A robot's box hull is open at the top and closed by a removable lid. This part frames the opening and carries the lid. Measure x forward from the front axle and y from the middle, in mm.

- It is fixed for good inside the hull, between aluminium walls 364 apart, from x −606 to x 82.
- An electronics tray of 250 × 276 goes in level, its long side across the hull. The fitter must also reach gearing at x 60 and motors at x −550.
- The lid's four M6 screws stand at x 52 and −480, y ±156. They enter closed rivet nuts with a 9 mm body and a 13 mm head, which sit on top.
- A foam seal 6 wide runs round the opening, inside the screws.
- The lid carries 200 N, which may all rest on one nut.
- Yearly need: 50.

A flat frame does this job, so it is one laser-cut plate of 3 mm 5052, which welds to the hull walls.

The opening is 658 × 284 mm with 8 mm corners. The tray passes with 4 mm on each side, and the opening runs from x −587 to 71, over both gearing and motors. That leaves side strips 40 mm wide. The seal lies 1 to 7 mm outside the opening, and the nut heads begin 0.5 mm beyond it. At the front the strip is 11 mm, enough for the seal and 4 mm more.

With 200 N on one nut, the lever to the welded edge is 26 mm. Taking a 52 mm width of plate, the stress is 200 × 26 / (52 × 3² / 6) = 67 MPa. Annealed 5052 beside a weld yields at about 90, so 3 mm holds. The nuts get plain 9 mm holes.

CAD program (OpenSCAD, mm):

```openscad
// Rim.

$fn = 96;

RIVET_NUT = [9, 19];
SHEET = 3;
HALF = 185;
INSIDE = HALF - SHEET;
NOSE_X = 82;
TAIL_X = -649;
CREASE_Z = 216;
RIM_Z = 270.5;
SLOPE = 52;
SLOPE_TOP_X = TAIL_X + (RIM_Z - CREASE_Z) / tan(SLOPE);
HATCH = [-587, 71, 142]; // rear, front and half width of the opening
KNOBS = [for (x = [52, -480], side = [1, -1]) [x, side * 156]];

module deck_outline(rear, front, half, radius) {
    offset(r = radius)
        translate([rear + radius, -half + radius])
            square([front - rear - 2 * radius, 2 * (half - radius)]);
}

module hatch_outline() {
    deck_outline(HATCH[0], HATCH[1], HATCH[2], 8);
}

module rim() {
    linear_extrude(height = SHEET)
        difference() {
            deck_outline(SLOPE_TOP_X + 1, NOSE_X, INSIDE, 1.5);
            hatch_outline();
            for (knob = KNOBS)
                translate(knob)
                    circle(d = RIVET_NUT[0]);
        }
}

rim();
```
